This is the output shaft of a right-angle gear motor: the customer's 24 mm shaft, with an 8 mm DIN 6885 key, slides through it and must fit at both ends once everything is pressed on. Measured from the middle of the gear case, two 6008 ball bearings (40 mm bore, 15 wide) start 30 mm out on each side, 40 mm shaft seals sit from 49 to 57 mm, and the case ends at 57.5 mm; a gear wheel with a 42 mm bore and a 12 x 8 x 32 key lies from 10 mm on one side to 24 mm on the other, with a loose spacer filling the gap to the bearing on the 10 mm side. It turns at about 94 rpm in oil, must take 130 Nm, the gear unit's limit, in a jam with 1.0 kN of thrust from the wheel, and 20,000 are needed a year.

Everything threads on from the ends, so diameters fall outwards from one collar. The collar, 48 mm across and 6 mm long, locates the wheel on one face and a bearing on the other.

- Wheel seat: 42.04 mm for a press fit. It stops 0.5 mm inside the hub, so the spacer bears on the wheel and not on the step.
- Bearing seats: 40.01 mm. The seal lands outside them are 39.95 mm, so bearings pass without scoring them.
- Bore: 24 mm on 25 mm lands at the ends, reamed high in H7 as the bearings squeeze them; 24.5 mm between, where the wheel squeezes more.
- Keyways: on opposite sides. The wheel's keyseat leaves 3.75 mm to the bore; above the bore keyway it would leave 0.7 mm.

At that 3.75 mm wall, 130 Nm gives 130,000 / (2 x 627 x 3.75) = 28 MPa of shear. Plain C45 is ample, turned from tube to save drilling, with seats and seal lands ground.

The part in build123d (millimetres):

```python
"""Hollow shaft."""

from math import radians, tan
from build123d import *

EDGE, LEAD_IN = 0.5, 20  # chamfer at the bore's mouths (the outside edges have 1), and the angle of lead-in cones, of which this shaft has none
SEAT, SHRINK = 0.01, 0.04  # a shaft's over size under a bearing (k6) and under a hub
SEAL_LAND = 0.05  # under size, so that a bearing passes without scoring the land
OUTPUT_SEAL = (40, 68, 8)
OUTPUT_BEARING = (40, 68, 15)
OUTPUT_SHIM = (55, 67.8, 0.5)
BORE, BORE_KEY_W, BORE_KEY_DEPTH, SHAFT_END = 24, 8, 3.3, 59  # 24 H7 with a DIN 6885 keyway
BEARING_IN, COLLAR_D, MESH_Z = 30, 48, 7
WHEEL_BORE = 42
HUB_L = 34
BORE_LAND, BORE_RELIEF, BORE_RAMP = 25, 24.5, 1  # the wheel's press fit closes the bore, so it fits at its two ends only
CLIP_Z = BEARING_IN + OUTPUT_BEARING[2] + OUTPUT_SHIM[2]
WHEEL_KEY = (12, 8, 32, 5, 3.3)
HOLLOW_SHAFT = (-SHAFT_END, [(OUTPUT_SEAL[0] - SEAL_LAND, -CLIP_Z), (OUTPUT_BEARING[0] + SEAT, MESH_Z - HUB_L / 2 + EDGE), (WHEEL_BORE + SHRINK, MESH_Z + HUB_L / 2),
                             (COLLAR_D, BEARING_IN), (OUTPUT_BEARING[0] + SEAT, CLIP_Z), (OUTPUT_SEAL[0] - SEAL_LAND, SHAFT_END)], 1, {})
HALF_RELIEF = [(BORE, SHAFT_END - BORE_LAND), (BORE_RELIEF, SHAFT_END - BORE_LAND - BORE_RAMP)]
CUT = Mode.SUBTRACT


def level(z):
    return Plane.XY.offset(z)


def patch(x0, x1, y0, y1, mode=Mode.ADD):
    with Locations(((x0 + x1) / 2, (y0 + y1) / 2)):
        Rectangle(abs(x1 - x0), abs(y1 - y0), mode=mode)


def turned(profile, mode=Mode.ADD):
    """Revolves an outline of (diameter, z) about Z."""
    with BuildSketch(Plane.XZ) as section:
        Polygon(*[(d / 2, z) for d, z in profile])
    revolve(section.sketch, Axis.Z, mode=mode)


def tapered(sketch, z0, z1, angle=0, mode=Mode.ADD, plane=Plane.XY, round_off=0):
    """Extrudes a sketch from z0 to z1; it narrows by the draft angle on the way."""
    bodies = []
    for face in sketch.faces():
        with BuildPart() as body:
            extrude(level(z0) * face, z1 - z0, dir=(0, 0, 1))
            if angle:
                draft(body.faces().filter_by(Plane.XY, reverse=True), Plane((0, 0, z0), z_dir=(0, 0, z1 - z0)), angle)
            if round_off:
                fillet(body.edges().group_by(Axis.Z)[-(z1 > z0)], round_off)
        bodies.append(plane * body.part)
    add(bodies, mode=mode)


def disc(d, z0, z1, at=((0, 0),), angle=0, mode=Mode.ADD, plane=Plane.XY):
    """Round bosses or holes from z0 to z1."""
    with BuildSketch() as section:
        with Locations(*at):
            Circle(d / 2)
    tapered(section.sketch, z0, z1, angle, mode, plane)


def seat(d, mouth, floor, at=((0, 0),), plane=Plane.XY):
    """A bored seat with a lead-in."""
    disc(d, mouth, floor, at, mode=CUT, plane=plane)
    disc(d + 2 * EDGE, mouth, mouth + (1 if floor > mouth else -1), at, 45, CUT, plane)


def stepped(z, steps, edge=EDGE, cones=()):
    """The outline of a shaft with its ends and shoulders chamfered, or led in by a cone."""
    def corner(at, rise):
        if at in cones and rise > 0:
            return cones[at], cones[at] / 2 / tan(radians(LEAD_IN))
        return (2 * edge, edge) if rise > 3 * edge else (0, 0)

    sizes, outline = [0, *[d for d, _ in steps], 0], []
    for (d, end), before, after in zip(steps, sizes, sizes[2:]):
        first, last = corner(z, d - before), corner(end, d - after)
        outline += dict.fromkeys([(d - first[0], z), (d, z + first[1]), (d, end - last[1]), (d - last[0], end)])
        z = end
    return outline


def shaft(outline):
    turned([(0, outline[0][1]), *outline, (0, outline[-1][1])])


def keyseat(key, d, z):
    with BuildSketch(Plane.YZ.offset(d / 2 - key[3])) as slot:
        with Locations((0, z)):
            SlotOverall(key[2], key[0], rotation=90)
    extrude(slot.sketch, key[1], mode=CUT)


def keyed_bore(d, wide, deep, side=1):
    with BuildSketch() as section:
        Circle(d / 2)
        patch(0, side * (d / 2 + deep), -wide / 2, wide / 2)
    extrude(section.sketch, SHAFT_END, both=True, mode=CUT)


with BuildPart() as hollow:
    shaft(stepped(*HOLLOW_SHAFT))
    keyed_bore(BORE, BORE_KEY_W, BORE_KEY_DEPTH, -1)
    for end in (SHAFT_END, -SHAFT_END):
        seat(BORE, end, 0)
    turned([*HALF_RELIEF, *[(d, -z) for d, z in reversed(HALF_RELIEF)]], CUT)
    keyseat(WHEEL_KEY, WHEEL_BORE, MESH_Z)

result = hollow.part
```
